This gear has to turn round an obstacle. In our servo its 1.5 mm pin stands on a fixed hood, 8.3 mm across, which covers the motor's pinion.

From the deck's face: the hood's top is at 3.1 mm, and a 3.6 mm boss continues to 5.5 mm, where the gear rests. The driving pinion has 11 teeth, module 0.3, 20 degrees, shift +0.3, 9.3 mm away, with teeth from 1.1 to 3.5 mm. A wheel on that same axis turns just below 1.1 mm, and a larger pinion, 7 mm across, begins at 3.5 mm.

The torque goes on to a pinion on this gear's own axis, with a stub 3.64 mm across and 1.6 mm long, starting at 5.5 mm. At stall it is 0.16 N m. Speed is about 2,200 rpm, in grease. We build 20,000 servos a year, one in each.

The teeth have to sit low, beside the hood, while the gear can only be carried above it. So the toothed rim hangs from a hollow drum. The drum is 9.8 mm outside and 8.8 mm inside, which clears the hood by about 0.25 mm all round. Its 0.5 mm wall sees only 2 to 3 MPa of shear from 0.16 N m.

Fifty-one teeth suit the 9.3 mm centres, with a shift of -0.3 against the pinion's +0.3. The rim is 1.3 mm thick, from 1.7 to 3.0 mm, and stays clear of the gears below and above.

At the top a 1.6 mm web has a round 3.6 mm bore, in which the pinion's stub grips with 0.04 mm of interference. The piece is turned from 16MnCr5 bar, hollowed from the other side, hobbed and case-hardened, and its bore is ground.

CAD program (build123d, mm):

```python
"""Second wheel. z = 0 is the underside of its toothed rim, 1.7 mm above the deck's face."""

import math
from build123d import *

PRESSURE_ANGLE, BACKLASH = 20, 0.02  # off each gear's teeth: the centres of a mesh may close by 0.055
SECOND_WHEEL = (0.3, 51, -0.3, BACKLASH)
SMALL_STUB_D = 3.6  # the wheel's bore; the pinion's teeth are turned down to 3.64, and grip in it as a knurl
SECOND_T = 1.3
DRUM_D, DRUM_H, DRUM_CHAMFER = 9.8, 5.4, 0.5
DRUM_BORE, DRUM_WEB = 8.8, 1.6  # the drum is hollow over the deck's hood
UP = (Align.CENTER, Align.CENTER, Align.MIN)


def tip_d(gear):
    module, teeth, shift, _ = gear
    return module * (teeth + 2 + 2 * shift)


def root_d(gear):
    module, teeth, shift, _ = gear
    return module * (teeth - 2.5 + 2 * shift)


def polar(radius, degrees):
    return radius * math.cos(math.radians(degrees)), radius * math.sin(math.radians(degrees))


def tooth_gaps(gear):
    """The gaps between involute teeth, with round roots. A tooth stands on +x."""
    module, teeth, shift, backlash = gear
    angle, pitch_r = math.radians(PRESSURE_ANGLE), module * teeth / 2
    base_r, root_r, out_r = pitch_r * math.cos(angle), root_d(gear) / 2, tip_d(gear) / 2 + 0.02
    thickness = module * (math.pi / 2 + 2 * shift * math.tan(angle)) - backlash

    def flank(radius, side):
        roll = math.acos(min(base_r / radius, 1))
        half_gap = math.pi / teeth - thickness / (2 * pitch_r) - (math.tan(angle) - angle) + (math.tan(roll) - roll)
        return polar(radius, side * math.degrees(half_gap))

    fillet_r = root_r + 0.25 * module
    start_r = max(base_r, fillet_r)
    with BuildSketch(mode=Mode.PRIVATE) as gap:
        with BuildLine():
            ThreePointArc(flank(fillet_r, -1), (root_r, 0), flank(fillet_r, 1))
            for side in (-1, 1):
                if start_r > fillet_r:
                    Line(flank(fillet_r, side), flank(start_r, side))
                ThreePointArc([flank(start_r + share * (out_r - start_r), side) for share in (0, 0.4, 1)])
            Polyline(flank(out_r, -1), (out_r + module, 0), flank(out_r, 1))
        make_face()
    return Sketch([place * gap.face() for place in PolarLocations(0, teeth, start_angle=180 / teeth).local_locations])


with BuildPart() as wheel:
    Cylinder(DRUM_D / 2, DRUM_H, align=UP)
    chamfer(wheel.edges().sort_by(Axis.Z)[-1], DRUM_CHAMFER)
    with BuildSketch():
        Circle(tip_d(SECOND_WHEEL) / 2)
        add(tooth_gaps(SECOND_WHEEL), mode=Mode.SUBTRACT)
    extrude(amount=SECOND_T)
    Cylinder(DRUM_BORE / 2, DRUM_H - DRUM_WEB, align=UP, mode=Mode.SUBTRACT)
    Cylinder(SMALL_STUB_D / 2, DRUM_H, align=UP, mode=Mode.SUBTRACT)

result = wheel.part
```
